The shaft of an outrunner motor joins the rotating cap to its bearings and holds the propeller. Heights are in mm above the motor's mounting face.

- Two ball bearings with 6 mm bore, at 4 to 9 and 24.5 to 29.5, with a spacer between the inner rings.
- An M3 screw with a washer at the lower end must clamp both inner rings.
- Aluminium cap: 6 mm bore from 31 to 38, its mouths chamfered by 0.3, pressed on from above.
- Propellers with flat hubs, 6 mm bore and 8 to 17 high, sit on the cap at 38 under an M6 flange lock nut 9.1 high.
- Loads: 85 N upward thrust, 2.5 kN from the nut, 11,840 rpm.
- Runs outdoors without seals; must run true.
- 2,000 a year.

Bearing seats that must run true and resist wear and damp point to 420 stainless: turned, hardened, then ground between centres. Both ends keep their centre holes for the grinding.

A collar of 8.5 mm, from 29.5 to 31, does two jobs. Its underside stops the upper inner ring, and its top stops the cap. The propeller nut therefore pulls against the collar and not against the press fit or the bearings. The nut's 2.5 kN gives about 124 MPa in the M6 thread and 111 MPa where the collar meets the cap.

The cap's seat is 6.03 mm for the press, and the bearing seats are 6 mm. The lower end stops at 4.3, which is 0.3 mm inside the bearing, so the washer bears on the inner ring. It is tapped M3, 7 mm deep.

The M6 thread runs from 45 to 66.5. The lowest hub ends at 46 and the highest nut at 64.1, so both are covered.

CAD program (CadQuery, mm):

```python
"""Motor shaft."""

import cadquery as cq

EDGE_BREAK = 0.3
MOTOR_H = 38
SHAFT_D = 6
BEARING_W = 5
BEARING_Z = (4, 24.5)
TUBE_TOP = BEARING_Z[1] + BEARING_W
CAP_SPIGOT_Z = 31
PRESS = 0.03
SHAFT_COLLAR_D = 8.5  # between the upper bearing and the cap: the propeller nut pulls against it
SHAFT_FOOT = BEARING_Z[0] + 0.3  # short of the bearing's face, so that the washer clamps the inner rings
STUD_TOP = 66.5
STUD_CENTRE_D = 2
SHAFT_TAP_DEPTH, SHAFT_DRILL_DEPTH, SHAFT_CENTRE_D = 7, 9, 3.6


def turned(profile):
    """A solid of revolution about z from corners (radius, z)."""
    return cq.Workplane("XZ").polyline(profile).close().revolve(360, (0, 0, 0), (0, 1, 0))


def shaft_profile():
    e, r, seat, collar = EDGE_BREAK, SHAFT_D / 2, (SHAFT_D + PRESS) / 2, SHAFT_COLLAR_D / 2
    lower = [(r - e, SHAFT_FOOT), (r, SHAFT_FOOT + e), (r, TUBE_TOP), (collar, TUBE_TOP)]
    upper = [(collar, CAP_SPIGOT_Z), (seat, CAP_SPIGOT_Z), (seat, MOTOR_H), (r, MOTOR_H), (r, STUD_TOP - 0.7), (r - 0.7, STUD_TOP)]
    return lower, upper


lower, upper = shaft_profile()
foot = cq.Workplane("XY", origin=(0, 0, SHAFT_FOOT))
shaft = (
    turned([(0, SHAFT_FOOT), *lower, *upper, (0, STUD_TOP)])
    .cut(foot.circle(1.5).extrude(SHAFT_TAP_DEPTH))  # M3 for the retaining screw
    .cut(foot.circle(1.25).extrude(SHAFT_DRILL_DEPTH))
    # 60 degree centres
    .cut(turned([(0, SHAFT_FOOT), (SHAFT_CENTRE_D / 2, SHAFT_FOOT), (0, SHAFT_FOOT + SHAFT_CENTRE_D * 0.866)]))
    .cut(turned([(0, STUD_TOP), (STUD_CENTRE_D / 2, STUD_TOP), (0, STUD_TOP - STUD_CENTRE_D * 0.866)]))
)

result = shaft
```
